Round "headphone" on each side of a toy robot's head, 200,000 a year. z points out from a line 0.2 mm outside the widest part of the head's side.

Fits:
- the head's side, close to a cylinder of 19 mm radius whose axis runs front to back at z -19, but 18.8 mm at its widest and narrowed to 18 mm at 12 mm behind the ear's middle;
- a headband, 8 wide and 1.7 thick, whose end lies at z 0 to 1.7 and comes in from above to 4 past the ear's middle;
- a round cap, which holds the cup on. A screw into the head clamps the cap's stem on the band, at z 1.7. The stem is 7 across, and the disc is 13 across with the underside at z 4.5. A moulding stub up to 0.5 mm long may stand out from the disc's edge.

Needs: hide the band's end, show no gap to the head, no sharp edges, and stay on under a 90 N pull.

A 24 mm cup covers the band's end with room around the 13 mm cap. At that width the head's side falls away by about 4 mm above and below, so the rim is cut to the head's own shape, 0.1 mm smaller in radius all along: 18.7 mm at the widest and 17.9 mm at 12 mm behind the ear's middle. A plain cylinder of 19 mm radius would leave a gap of about 1 mm at the rear of the rim, where the head narrows. The head narrows more toward the back than toward the front, so this takes a left and a right cup, 100,000 a year of each. The model is the left one; the right one is its mirror image.

The band gets a notch 8.2 mm wide in the upper rim, which reaches out to z 1.8. Its sides lean 3.5 degrees, because the mould's halves close on each other there. The notch is open toward the head, so that the cup passes over the band, but the band fills only z 0 to 1.7 of it. Under the band alone a hole about 8 mm wide and 4 mm high is left between cup and head. So the band's designer is asked for a web on its inner side, 1.3 mm thick and in line with the cup's wall, which stands in the notch and fills it down to the head, with 0.1 mm of room at each side: 8.2 mm wide at the band and 8.8 mm at the head. Without that web the need for no gap is missed there.

The cap's disc bears on a seat at z 4.5, thickened to 1.2 mm, with a 7.2 mm hole for the stem. The recess round the disc is 14 mm across; the 0.5 mm groove that remains takes the cap's stub. The stem stops on the band just as the disc meets the seat, so a rim of 19 mm radius, 0.2 mm wider than the head, would leave the cup loose by about 0.2 mm. As the rim is 0.1 mm smaller than the head, the cap bends the cup by about 0.1 mm and presses it on all round.

The outside is bevelled toward the cap, with rounded edges. ABS, injection moulded with 1.3 mm walls, keeps it light. The 90 N pull goes through the seat into the cap's screw and has still to be tested.

The model, in build123d:

```python
"""Left ear cup; the right one is its mirror image. x points to the back, z outward from the head's side."""

from math import atan2, radians, tan
from build123d import *

DRAFT = 0.5  # the boss under the cap's seat
SHUT_OFF = 3.5  # sides of slots in which a mould's halves close on each other
WELL = 4.7
HEAD_SPAN = 17.6  # centres of the round sides
HEAD_SIDE = [(18.1, -27), (19, -4, 150), (16.8, 30.5)]  # radius, x, blend
RIM_PRESS = 0.1  # the rim is smaller in radius than the head, so that the cap presses it on
EAR_X = 36.6
EAR_D = 24
EAR_H = 5.2
CAP_D = 13
CAP_GAP = 0.5  # the groove round each cap takes the stub of its gate
BAND_W = 8
BAND_T = 1.7


def slope(angle):
    return tan(radians(angle))


CUT = Mode.SUBTRACT


def outline(corners, inset=0):
    """A face through anticlockwise corners (x, y, radius), its sides moved in by inset."""
    spots, runs = [Vector(x, y) for x, y, _ in corners], []
    for k, (spot, (_, _, radius)) in enumerate(zip(spots, corners)):
        a, b = (spot - spots[k - 1]).normalized(), (spots[(k + 1) % len(spots)] - spot).normalized()
        left = Vector(-a.Y - b.Y, a.X + b.X) / (1 + a.dot(b))
        turn = atan2(a.cross(b).Z, a.dot(b))
        way = 1 if turn > 0 else -1
        spot, radius = spot + left * inset, radius and radius - way * inset
        leg = radius * tan(abs(turn) / 2)
        runs.append([spot - a * leg, spot + (left - left.normalized()) * radius * way, spot + b * leg] if radius > 0.05 else [spot])
    edges = []
    for before, run in zip(runs[-1:] + runs, runs):
        edges.append(Edge.make_line(before[-1], run[0]))
        if len(run) > 1:
            edges.append(Edge.make_three_point_arc(*run))
    return Face(Wire(edges))


def polygon(*points):
    """A face through points (x, y) or (x, y, radius)."""
    return outline([(*point, 0)[:3] for point in points])


def turned(*points):
    """A solid of revolution about z from its section (radius, height[, blend])."""
    return Solid.revolve(Plane.XZ.location * polygon(*points), 360, Axis.Z)


def pin(d, start, end, at=(0, 0), plane=Plane.XY, draft=DRAFT):
    """A round boss or hole along the plane's normal: d across at end, wider toward start."""
    base = Plane(plane.from_local_coords((*at, start)), plane.x_dir, plane.z_dir * (1 if end > start else -1))
    length = abs(end - start)
    return Solid.make_cone(d / 2 + length * slope(draft), d / 2, length, base) if draft else Solid.make_cylinder(d / 2, length, base)


def bar(size, start, end, at=(0, 0), plane=Plane.XY, draft=DRAFT, turn=0):
    """A rib or slot along the plane's normal: of that size at end, wider toward start."""
    grow = abs(end - start) * slope(draft)
    base = plane.location * Pos(*at, start) * Rot(0, 0, turn) * Rot(-90 if end < start else 90, 0, 0)
    w, h = size
    wedge = Solid.make_wedge(w + 2 * grow, abs(end - start), h + 2 * grow, grow, grow, w + grow, h + grow)
    return base * Pos(-w / 2 - grow, 0, -h / 2 - grow) * wedge


def ear_skin(inset=0):
    r = EAR_D / 2
    return turned((0, -6), (r + 0.5 - inset, -6), (r - 0.2 - inset, EAR_H - 2.2 - inset / 2, 1.5 - inset), (r - 3.2 - inset / 2, EAR_H - inset, 1.5 - inset), (0, EAR_H - inset))


def ear_trim(grow=0):
    """The head's round side, on which the cup's rim lies."""
    side = polygon((HEAD_SIDE[0][1], 0), (HEAD_SIDE[-1][1], 0), *((x, r + grow, *blend) for r, x, *blend in HEAD_SIDE[::-1]))
    return Pos(0, 0, HEAD_SPAN - EAR_X) * Solid.revolve(side, 360, Axis.X)


def band_gap():
    return bar((BAND_W + 0.2, 12), -7, BAND_T + 0.1, (0, 9), draft=SHUT_OFF)


with BuildPart() as cup:
    add(ear_skin())
    add(ear_skin(1.3), mode=CUT)
    add(pin(CAP_D + 2 * CAP_GAP + 2.2, EAR_H - 0.5, EAR_H - 1.9))
    add(pin(CAP_D + 2 * CAP_GAP, EAR_H + 1, EAR_H - 0.7, draft=0), mode=CUT)
    add(pin(WELL + 2.5, EAR_H, 0, draft=0), mode=CUT)
    add(ear_trim(-RIM_PRESS), mode=CUT)
    add(band_gap(), mode=CUT)

result = cup.part
```
